This is the rigid body of a golf trolley's driven wheel, which the user pulls off its shaft by hand. Distances run outward from the hub's inner face.

- Shaft: 15 mm, reaching 70 mm in.
- Drive: a 5 x 36 mm slotted spring pin across the shaft, centred at 4.5 mm; 14 N m both ways. The wheel must leave it when pulled 9 mm out.
- Latch plate: 21 x 2 mm, slides radially at 36 to 38 mm. A 2.9 mm screw with a 6 mm spacer, 21 mm from the axis, guides it.
- The latch's button, 23 mm wide at its inner end and 17.4 mm at its outer end, stands outside the hub from 24 to 49 mm, and stops on it at 32.6 mm radius.
- Tyre: a styrenic TPE moulded on, 266 mm inside, from 44 to 122.5 mm.
- A 66 mm cap closes the hub at 83 mm.
- Load 370 N; wet grass and hosing.
- 10,000 a year.

The tyre decides the plastic: styrenic TPE fuses to polypropylene, and 30 % glass stiffens it. Sixteen low ribs on the rim key the tyre as well.

Moulding gives the whole shape in one shot, parted in the middle of the rim. Five spokes, 72° apart, leave room for the button. Each is a channel with 3.5 mm walls, and widens from about 15 to 30 mm toward its open outer side; a solid spoke would sink and cool slowly. The hub is cored out round a 23 mm sleeve for the same reason.

The pin's slot is 5.9 mm wide at its mouth and 8 mm deep. Outside the shaft the pin's ends can spring open toward their free size, up to 5.6 mm. Draft leaves the slot 5.74 mm wide at the pin's middle, 0.14 mm more than the widest pin; a 5.4 mm mouth would leave only 5.2 mm there, and the wheel could jam on it. At 14 N m each end of the pin pushes with about 550 N. The slot's sides are flat, so the round pin first touches them along a line, at about 200 MPa, and beds in: a strip 1 mm wide, less than 0.1 mm deep, carries it at 50 MPa. At 9 mm out the pin is free of the slot.

The latch plate's slot runs across the pull, so a slide forms it. The bore is cored small and drilled to 15.15 mm.

CAD program (FreeCAD, mm):

```python
"""Wheel."""

import math
import FreeCAD as App
import Part
from FreeCAD import Vector

DRAFT = 1  # mouldings
RIB_DRAFT = 0.6
RIB_FILLET = 1.2
LEAD_IN = 0.6  # at the mouths of seats and sockets
RIM_D = 266
TYRE_SPAN = (44, 122.5)
WHEEL_KEYS = 16
RIM_KEY = 2.8
RIM_KEY_HIGH = 1.6
WHEEL_MID = sum(TYRE_SPAN) / 2
WHEEL_WALL = 3.5
HUB_D, HUB_SLEEVE_D, HUB_BORE = 65, 23, 15.15
SPOKES = 5
SPOKE_WIDTH = (14, 30)  # at the hub's face and at the middle of the rim
SPOKE_CREST = [(28, 4), (100, 47), (134, 58)]
DRIVE_PIN_LENGTH = 36
LATCH_AT, LATCH_THICK, LATCH_WIDTH = 36, 2, 21
LATCH_SCREW_R = 21
KEEPER_BOSS = 32.5
BUTTON_R = 34.6


def oblong(x0, x1, y0, y1, z, radius=0):
    """A closed wire at height z."""
    if not radius:
        return Part.makePolygon([Vector(x0, y0, z), Vector(x1, y0, z), Vector(x1, y1, z), Vector(x0, y1, z), Vector(x0, y0, z)])
    r, h = radius, radius * (1 - math.sqrt(0.5))

    def line(xa, ya, xb, yb):
        return Part.LineSegment(Vector(xa, ya, z), Vector(xb, yb, z)).toShape()

    def arc(xa, ya, xm, ym, xb, yb):
        return Part.Arc(Vector(xa, ya, z), Vector(xm, ym, z), Vector(xb, yb, z)).toShape()

    return Part.Wire([
        line(x0 + r, y0, x1 - r, y0),
        arc(x1 - r, y0, x1 - h, y0 + h, x1, y0 + r),
        line(x1, y0 + r, x1, y1 - r),
        arc(x1, y1 - r, x1 - h, y1 - h, x1 - r, y1),
        line(x1 - r, y1, x0 + r, y1),
        arc(x0 + r, y1, x0 + h, y1 - h, x0, y1 - r),
        line(x0, y1 - r, x0, y0 + r),
        arc(x0, y0 + r, x0 + h, y0 + h, x0 + r, y0),
    ])


def slope(angle):
    return math.tan(math.radians(angle))


def prism(x0, x1, y0, y1, z0, z1, draft=DRAFT, radius=0):
    """It has its size at z0 and narrows toward z1."""
    by = (z1 - z0) * slope(draft)
    return Part.makeLoft([oblong(x0, x1, y0, y1, z0, radius),
                          oblong(x0 + by, x1 - by, y0 + by, y1 - by, z1, radius and radius - by)], True, True)


def peg(x, d, z0, z1, draft=DRAFT):
    high = z1 - z0
    if draft:
        return Part.makeCone(d / 2, d / 2 - high * slope(draft), high, Vector(x, 0, z0))
    return Part.makeCylinder(d / 2, high, Vector(x, 0, z0))


def polygon(points):
    return Part.Face(Part.makePolygon([*points, points[0]]))


def turned(profile):
    """Revolves a profile of (radius, z) about z."""
    return polygon([Vector(r, 0, z) for r, z in profile]).revolve(Vector(0, 0, 0), Vector(0, 0, 1), 360)


def middle(edge):
    return edge.valueAt((edge.FirstParameter + edge.LastParameter) / 2)


def creases(shape, hand, least=60):
    """The edges at which its faces turn by more than least degrees: outward if hand is 1, into a corner if it is -1."""
    solid = shape.Solids[0]
    found = []
    for edge in shape.Edges:
        faces = shape.ancestorsOfType(edge, Part.Face)
        if len(faces) != 2:
            continue
        p = middle(edge)
        a, b = (face.normalAt(*face.Surface.parameter(p)) for face in faces)
        if math.degrees(a.getAngle(b)) > least:
            # beside an inside corner this point lies in the material
            if solid.isInside(p + (a - b) * 0.01, 1e-6, False) == (hand < 0):
                found.append(edge)
    return found


def room_corners(room, z0, z1, least=60):
    """Of a room that is cut from a piece, between two heights; they become the piece's inside corners."""
    return [edge for edge in creases(room, 1, least) if z0 + 0.01 < middle(edge).z < z1 - 0.01]


def round_z(shape, count, first=0):
    return [shape.rotated(Vector(0, 0, 0), Vector(0, 0, 1), first + 360 * k / count) for k in range(count)]


def rim_keys(count, r, mid, half):
    """Ribs along a rim; they thin toward both its edges."""
    def key(by, z):
        return oblong(r - 2, r + RIM_KEY_HIGH - by, by - RIM_KEY / 2, RIM_KEY / 2 - by, z)

    thin = half * slope(RIB_DRAFT)
    return round_z(Part.makeLoft([key(thin, mid - half), key(0, mid), key(thin, mid + half)], True, True), count, 180 / count)


def spoke(wall=0):
    """A spoke along +x, or the channel inside it."""
    narrow, wide = (w / 2 - wall for w in SPOKE_WIDTH)
    crest = [(r, z + 1.15 * wall) for r, z in SPOKE_CREST]
    vee = polygon([Vector(0, -narrow, 0), Vector(0, narrow, 0), Vector(0, wide, WHEEL_MID), Vector(0, -wide, WHEEL_MID)])
    side = polygon([Vector(r, -20, z) for r, z in [*crest, (crest[-1][0], WHEEL_MID), (crest[0][0], WHEEL_MID)]])
    return vee.extrude(Vector(RIM_D / 2 - 2.5, 0, 0)).common(side.extrude(Vector(0, 40, 0)))


def latch_slot(reach=BUTTON_R):
    """Narrow through the sleeve, wide from there on."""
    half, top = LATCH_WIDTH / 2 + 0.15, LATCH_AT + LATCH_THICK + 0.15
    parts = [prism(-half, half, LATCH_AT - 0.15, top, -13, 12.6, -RIB_DRAFT),
             prism(-half - 0.3, half + 0.3, KEEPER_BOSS, top + 0.3, 12.5, reach, -RIB_DRAFT)]
    # drawn along z, laid along x
    return [p.rotated(Vector(0, 0, 0), Vector(1, 1, 1), 120) for p in parts]


def rim_profile():
    (z0, z1), r, lean = (TYRE_SPAN[0] + 2, TYRE_SPAN[1] - 2), RIM_D / 2, 0.4
    return [(r - lean, z0), (r, WHEEL_MID), (r - lean, z1), (r - WHEEL_WALL + lean, z1), (r - WHEEL_WALL - lean, WHEEL_MID), (r - WHEEL_WALL + lean, z0)]


def wheel_keys():
    return rim_keys(WHEEL_KEYS, RIM_D / 2, WHEEL_MID, WHEEL_MID - TYRE_SPAN[0] - 8)


r, first, rim = HUB_D / 2, 180 / SPOKES, rim_profile()
inner = rim[4][0]
slot_x, slot_y = 2.95, DRIVE_PIN_LENGTH / 2 + 1.2  # the spring pin's ends can open to 5.6

wheel = turned([(0, 0), (r - 4.5, 0), (r - 0.4, 4.5), (r + 0.5, WHEEL_MID), (0, WHEEL_MID)])
wheel = wheel.fuse(round_z(spoke(), SPOKES, first))
wheel = wheel.fuse(turned([*rim[:2], *rim[4:]])).removeSplitter()  # the half of the rim that the spokes meet
wheel = wheel.makeFillet(RIB_FILLET, creases(wheel, -1, 45))

channel = spoke(WHEEL_WALL).rotated(Vector(0, 0, 0), Vector(0, 0, 1), first)
channel = channel.common(turned([(r + 1.4, 0), (inner - 0.9, 0), (inner, WHEEL_MID), (r + 0.5, WHEEL_MID)])).Solids[0]
channel = channel.makeFillet(RIB_FILLET, room_corners(channel, 0, WHEEL_MID))
wheel = wheel.cut(round_z(channel, SPOKES))

wheel = wheel.fuse(turned(rim[1:5]))
wheel = wheel.fuse(wheel_keys())

# the hub is cored out round its sleeve
core = turned([(0, WHEEL_WALL), (r - 6, WHEEL_WALL), (r - 3.5, 6), (r - 2.6, WHEEL_MID), (0, WHEEL_MID)])
core = core.cut(peg(0, HUB_SLEEVE_D + 0.6, 0, WHEEL_MID, RIB_DRAFT))
core = core.rotated(Vector(0, 0, 0), Vector(0, 0, 1), 360 / SPOKES)  # the seam goes to a room whose outer foot stays sharp
core = core.cut(round_z(prism(8, r, -1.7, 1.7, 0, WHEEL_MID - 8, RIB_DRAFT), SPOKES, first))
# three of the five rooms are also rounded at their outer foot
feet = [Vector((r - 6) * math.cos(math.radians(a)), (r - 6) * math.sin(math.radians(a)), WHEEL_WALL) for a in (0, 144, 288)]
rounded = room_corners(core, 0, WHEEL_MID - 8, 50)
rounded += [edge for edge in core.Edges if any(middle(edge).distanceToPoint(foot) < 0.1 for foot in feet)]
core = core.makeFillet(RIB_FILLET, rounded)
core = core.cut(prism(-slot_x - 3.4, slot_x + 3.4, -slot_y - 3.4, slot_y + 3.4, 0, 11.5, DRAFT, 1 + 3.4))
core = core.cut(peg(LATCH_SCREW_R, 8.8, 0, KEEPER_BOSS + 1))
wheel = wheel.cut(core)

wheel = wheel.cut(peg(0, HUB_BORE, 0, WHEEL_MID, 0))
wheel = wheel.cut(peg(0, HUB_BORE + 2 * LEAD_IN, 0, 3 * LEAD_IN, 30))
wheel = wheel.cut(prism(-slot_x, slot_x, -slot_y, slot_y, 0, 8, DRAFT, 1))
for part in latch_slot():
    wheel = wheel.cut(part)
wheel = wheel.cut(peg(LATCH_SCREW_R, 4.2, 0, KEEPER_BOSS - 8, RIB_DRAFT))
wheel = wheel.cut(peg(LATCH_SCREW_R, 2.4, KEEPER_BOSS - 8, KEEPER_BOSS + 1, 0))

result = wheel
Part.show(result)
```
